A handwheel on the front of a tablet press sets tablet thickness through two shafts that do not lie parallel. A pair of these gears links them.

- Both shafts are level and 16 mm thick. Seen from above they cross at 60°, the upper one turned anticlockwise from the lower, with their axes 79.7 mm apart in height.
- One turn of the lower shaft must give one turn of the upper.
- The same part should serve on both shafts.
- Each shaft has a 5 mm cross hole, 16 mm along from the point where the axes cross.
- The lower shaft runs 46.6 mm above the top of a casting, which the gear must clear.
- Torque: about 5 N·m by hand, either way, a few turns at a time.
- Enclosed space, greased at assembly.
- Four in each press, 240 a year.

Shafts that cross at 60° without meeting can be linked by crossed helical gears. If both have the same hand and a 30° helix, the angles add up to 60° and the two gears are identical. One drawing then covers all 240 a year.

For a ratio of 1:1 the pitch diameter equals the distance between the axes. Module 3 with 23 teeth gives 3 × 23 / cos 30° = 79.7 mm. Over the tips the gear measures 85.7 mm, so on the lower shaft it clears the casting by 3.7 mm.

Such gears touch only at a point. That is acceptable here, as 5 N·m / 39.8 mm is 126 N and the gears turn rarely. A wider face would carry no more, so the rim is 16 mm wide.

A 32 mm boss on one side takes the cross pin clear of the teeth. The pin shears at 5 / 0.008 / 2 = 313 N on each side, or 16 MPa. The blank is turned from C45 and reamed in one holding with its rim, then hobbed left-handed.

The model, in CadQuery:

```python
"""Screw gear. Two of them mesh with their shafts at 60 degrees."""

import math
import cadquery as cq


def sin(angle):
    return math.sin(math.radians(angle))


def cos(angle):
    return math.cos(math.radians(angle))


def tan(angle):
    return math.tan(math.radians(angle))


def polar(radius, angle):
    return radius * cos(angle), radius * sin(angle)


SHAFT_D, PIN_D = 16, 5
SCREW_GEAR = (3, 23, -30)  # module, teeth, helix
GEAR_PIN = 16
BOSS_D = 32
BOSS_TOP = 24
SCREW_GEAR_W = 16
LEAD_IN = 0.5


def gear_outline(module, teeth, backlash, helix=0, z=0, turn=0):
    """Involute teeth of 20 degrees, one of them on +x."""
    radius, pressure = module * teeth / cos(helix) / 2, math.atan(tan(20) / cos(helix))
    base, root, tip = radius * math.cos(pressure), radius - 1.25 * module, radius + module

    def half_tooth(r):
        roll = math.acos(min(base / r, 1))
        return math.degrees(math.pi / 2 / teeth - backlash / 2 / radius + math.tan(pressure) - pressure - math.tan(roll) + roll)

    foot = max(base, root)
    radii = [foot + (tip - foot) * part for part in (0, 0.15, 0.4, 0.7, 1)]
    step = 360 / teeth
    sketch = cq.Workplane("XY", origin=(0, 0, z)).moveTo(*polar(root, turn - half_tooth(foot)))
    for k in range(teeth):
        middle = turn + 360 * k / teeth
        rising = [polar(r, middle - half_tooth(r)) for r in radii]
        falling = [polar(r, middle + half_tooth(r)) for r in reversed(radii)]
        if foot > root:
            sketch = sketch.lineTo(*rising[0])
        sketch = (
            sketch.spline(rising[1:], includeCurrent=True)
            .threePointArc(polar(tip, middle), falling[0])
            .spline(falling[1:], includeCurrent=True)
        )
        if foot > root:
            sketch = sketch.lineTo(*polar(root, middle + half_tooth(foot)))
        sketch = sketch.threePointArc(
            polar(root, middle + step / 2), polar(root, middle + step - half_tooth(foot))
        )
    return sketch.close().val()


def helical_teeth(module, teeth, helix, width):
    """A rim about z = 0; a positive helix is right-handed."""
    twist = math.degrees(width * sin(helix) / (module * teeth))
    sections = [gear_outline(module, teeth, 0.08 * module, helix, side * width / 2, side * twist) for side in (-1, 0, 1)]
    return cq.Workplane(obj=cq.Solid.makeLoft(sections))


boss = cq.Workplane("XY").circle(BOSS_D / 2).extrude(BOSS_TOP).faces(">Z").edges().chamfer(LEAD_IN)
gear = helical_teeth(*SCREW_GEAR, SCREW_GEAR_W).union(boss)

# The bore, with a lead-in at both ends
bore = cq.Workplane("XY", origin=(0, 0, -SCREW_GEAR_W / 2)).circle(SHAFT_D / 2).extrude(SCREW_GEAR_W / 2 + BOSS_TOP)
gear = gear.cut(bore)
gear = gear.edges("%CIRCLE").edges(cq.selectors.RadiusNthSelector(0)).chamfer(LEAD_IN)

# The cross hole for the pin
pin_hole = cq.Workplane("XZ", origin=(0, 0, GEAR_PIN)).circle(PIN_D / 2).extrude(40, both=True)
result = gear.cut(pin_hole)
```
